Oil enters a diffusion pump through the top of its sight-glass housing. This part is the mouth that the filler plug closes.

- Housing: stainless, its top face 39 × 25 mm. In the middle is a recess 19.4 mm in diameter and 2 mm deep, round a 12.9 mm oil passage. The joint is permanent and vacuum tight.
- Plug: 9/16-18 thread that starts 3 mm and ends 11 mm below a 22 mm hexagon head.
- Seal: O-ring 13.9 × 2.62 mm under the head, to be squeezed 20 to 28% when the head seats on metal.
- Making the joint must not spoil the thread or the sealing face.
- Vacuum and silicone oil inside; opened at each oil change.
- Volume: 400 a year.

Thread, seal seat and spigot must share one axis, so the neck is turned from 304 bar. At 24 mm diameter it stays within the housing's 25 mm depth.

A 19.3 mm spigot, 2 mm long, drops into the recess and centres the neck for welding. The 12.9 mm bore continues the housing's passage without a step.

At the mouth, a counterbore of 19.4 mm and 2 mm depth holds the O-ring. When the plug's head seats, the ring is squeezed by (2.62 − 2) / 2.62 = 24%, and the metal stops it there however hard the plug is turned. The thread goes 13.5 mm deep, so the 11 mm plug cannot bottom first.

The neck is 30 mm long. This keeps the thread's inner end 16 mm from the weld, and the sealing face further still.

CAD program (build123d, mm):

```python
"""Fill neck."""

from build123d import *

PLAY = 0.1  # on the diameter, between the spigot and the housing's recess
PLUG_D = 14.29
PLUG_CORE = 12.9
PLUG_SEAT = (19.4, 2)
PLUG_TAP = 13.5
FILL_D, FILL_L = 24, 30


def turned(*outline):
    with BuildPart() as p:
        with BuildSketch(Plane.XZ):
            with BuildLine():
                Polyline(*outline, close=True)
            make_face()
        revolve()
    return p.part


seat, depth = PLUG_SEAT[0] / 2, PLUG_SEAT[1]
with BuildPart() as p:
    add(turned((0, -depth), (seat - PLAY / 2, -depth), (seat - PLAY / 2, 0), (FILL_D / 2, 0), (FILL_D / 2, FILL_L), (0, FILL_L)))
    with Locations((0, 0, FILL_L)):
        CounterBoreHole(PLUG_CORE / 2, seat, depth)
        Hole(PLUG_D / 2, PLUG_TAP)

result = p.part
```
